We need the axle that carries a driven wheel on a sewer crawler, 600 a year. Positions run outward from the vehicle's middle.

- 21 to 27: ball bearing, 10 mm bore, which locates the axle.
- 29 to 37.2: steel drive gear, 12 mm bore, 4 mm keyway.
- 38 to 44: ball bearing, 12 mm bore, free to slide in its housing.
- 44 to 48: 12 mm lip seal, fitted last, from outside.
- Wheel hub: a 30 degree cone seat, 11.7 mm wide at 48.5 and 10 mm at 50, then a 9 mm hexagon bore up to its face at 58. An 18 mm washer with a 6.4 mm hole must press on that face.

Allow for 150 N at the tyre's middle, 84.5 out, and 9 N m of drive torque. Sewage and grit reach the seal.

The seal decides the material: grit under its lip would score a soft shaft, so the axle is 420 stainless, turned, then hardened and ground on its seats.

A 15 mm shoulder, 0.8 thick, separates gear and outer bearing. The gear is pressed on from the inner end, on a 12.03 seat with a keyseat, and a circlip backs it. The outer bearing comes from the other end, so the seal's land is ground to 11.95 and the bearing passes without scraping it. From there a 30 degree cone runs down to 10 mm. It leads the seal on and centres the hub.

The hexagon is 8.95 across, and an M6 thread in the end takes the washer's screw. The axle stops at 57.7, 0.3 short of the hub's face, so the washer clamps the hub and not the axle. At the hollow hexagon 9 N m gives about 80 N/mm², and 150 N x 34.5 mm of bending about 80, which is low for hardened steel.

CAD program (OpenSCAD, mm):

```openscad
// Axle.

$fn = 96;

eps = 0.01;

PITCH = 1;  // M6, ISO 261
LAND = 0.05;  // a seal's land is ground this much under the bearing that passes over it
LEAD_IN = 0.4;
POINT = tan(20);  // the point of a 140 degree drill, per mm of radius
KEY_W = 4;
KEY_L = 8;
KEY_SUNK = 2.5;
HULL_X = 38;
INNER_BEARING_X = 21;
GEAR_X = 29;
GEAR_W = 8.2;
GEAR_SEAT = 12.03;  // ground s6 in an H6 bore: the fit alone carries 18 N m or more, and the key backs it
AXLE_D = 12;
AXLE_HEX = 9;
AXLE_HEX_X = 50;
// where the washer bears on the wheel's hub, and how far short of that the axle ends
HUB_FACE = 58;
AXLE_SHORT = 0.3;
// a 30 degree cone leads the seal from the tip onto its land, and seats the hub
AXLE_TIP_D = 10;
LAND_X = [44, 48.3];

start = INNER_BEARING_X - 0.5;
end = HUB_FACE - AXLE_SHORT;

// (diameter, z)
AXLE = [
    [0, start], [10 - 2 * LEAD_IN, start], [10, start + LEAD_IN],
    [10, 27], [11.9 - 2 * 0.2, 27], [11.9, 27 + 0.2],
    [11.9, 27.9], [11.5, 27.9], [11.5, GEAR_X], [11.9, GEAR_X],  // groove for a DIN 471 circlip
    [GEAR_SEAT, GEAR_X + LEAD_IN], [GEAR_SEAT, GEAR_X + GEAR_W],
    [15, GEAR_X + GEAR_W], [15, HULL_X],
    [AXLE_D, HULL_X], [AXLE_D, LAND_X[0]],
    [AXLE_D - LAND, LAND_X[0]], [AXLE_D - LAND, LAND_X[1]],
    [AXLE_TIP_D, AXLE_HEX_X],
    [AXLE_TIP_D, end - LEAD_IN], [AXLE_TIP_D - 2 * LEAD_IN, end], [0, end]
];


// A round piece about z, through rows of (diameter, z).
module turned(profile) {
    rotate_extrude()
        polygon([for (p = profile) [p[0] / 2, p[1]]]);
}

// A blind thread for a screw that enters by grip: the tap goes 1.6 pitches further, and the drill 2 more.
module tapped(d, grip) {
    core = d - PITCH;
    thread = grip + 1.6 * PITCH;
    drilled = thread + 2 * PITCH;
    turned([
        [0, -drilled - POINT * core / 2], [core, -drilled],
        [core, -thread], [d, -thread], [d, eps], [0, eps]
    ]);
}

// Flats on a shaft, from z on.
module cut_hexagon(across, z, length) {
    translate([0, 0, z])
        linear_extrude(length + eps)
            difference() {
                circle(r = across);
                circle(r = across / 2 / cos(30), $fn = 6);
            }
}

module cut_keyseat(z, length) {
    translate([AXLE_D / 2 - KEY_SUNK, 0, z])
        rotate([90, 0, 90])
            linear_extrude(KEY_W)
                hull()
                    for (side = [-1, 1])
                        translate([0, side * (length - KEY_W) / 2])
                            circle(d = KEY_W);
}


difference() {
    turned(AXLE);
    cut_hexagon(AXLE_HEX - 0.05, AXLE_HEX_X, end - AXLE_HEX_X);
    cut_keyseat(GEAR_X + GEAR_W / 2, KEY_L);
    translate([0, 0, end])
        tapped(6, 10.1);
}
```
